Between the arm's shoulder and elbow castings we need the link itself. The two joint axes are parallel and 825 apart. Each casting has a round socket of 109.2 bore and 38 depth; the mouths are 174 from the shoulder's axis and 152 from the elbow's. Two 6 mm cross pins enter each socket, 9 in from its mouth and 70° apart, both pairs centred on the side that faces the forearm.

Holding 20 kg at full stretch, the link sees 680 N m at the shoulder's axis, falling to 250 at the elbow's; braking hard brings 1,100. The wrist is another 740 beyond the elbow, so any bending here is magnified. Cables and an air hose run inside. Build rate: 300 arms a year.

A round tube is stiff in every direction and leaves the inside free, so I take drawn 6061-T6, 110 x 5. Strength is no issue: 1,100 N m on the thinnest section, 109 over 100, is 30 MPa. Stiffness settles it. Over the 499 between the sockets the mean moment is about 460 N m, which tilts the elbow by 1.5 mrad and lowers the wrist by about 1.7 mm.

The length is 575, from socket floor to socket floor. Drawn tube isn't round enough for a glued joint, so each end is turned to 109 over 38.5. That leaves 0.1 all round for adhesive and puts the step just outside the socket's mouth. A chamfer of 0.6 leads each end in.

Two pin holes at each end are reamed through the wall together with the casting's, so that the pins hold the angle and back up the bond. The tube is painted with its turned ends masked: paint there would fill much of the 0.1, and the adhesive would hold only on the paint.

The part in CadQuery (millimetres):

```python
"""Upper arm tube."""

from math import cos, radians, sin
import cadquery as cq

UPPER_ARM = 825
UPPER_D = 110
UPPER_WALL = 5
SOCKET_DEPTH = 38
PIN_D = 6
PIN_IN = 9
PIN_SPREAD = 35
PIN_PRESS = 0.02  # a hole that holds an m6 pin is reamed so much under size
SHOULDER_BRANCH = 174  # from each joint's axis to the end of its branch
ELBOW_BRANCH = 152
CHAMFER = 0.6

d = UPPER_D
wall = UPPER_WALL
start = SHOULDER_BRANCH - SOCKET_DEPTH
end = UPPER_ARM - ELBOW_BRANCH + SOCKET_DEPTH
side = 180

r, seat, bore, long = d / 2, d / 2 - 0.5, d / 2 - wall, SOCKET_DEPTH + 0.5
profile = [
    (bore, start),
    (seat - CHAMFER, start),
    (seat, start + CHAMFER),
    (seat, start + long),
    (r, start + long + 0.5),
    (r, end - long - 0.5),
    (seat, end - long),
    (seat, end - CHAMFER),
    (seat - CHAMFER, end),
    (bore, end),
]
result = cq.Workplane("XZ").polyline(profile).close().revolve(360, (0, 0, 0), (0, 1, 0))

# Pin holes, each through one wall
for z in (start + SOCKET_DEPTH - PIN_IN, end - SOCKET_DEPTH + PIN_IN):
    for a in (radians(side - PIN_SPREAD), radians(side + PIN_SPREAD)):
        plane = cq.Plane(origin=(0, 0, z), xDir=(0, 0, 1), normal=(cos(a), sin(a), 0))
        result = result.cut(cq.Workplane(plane).circle((PIN_D - PIN_PRESS) / 2).extrude(d))
```
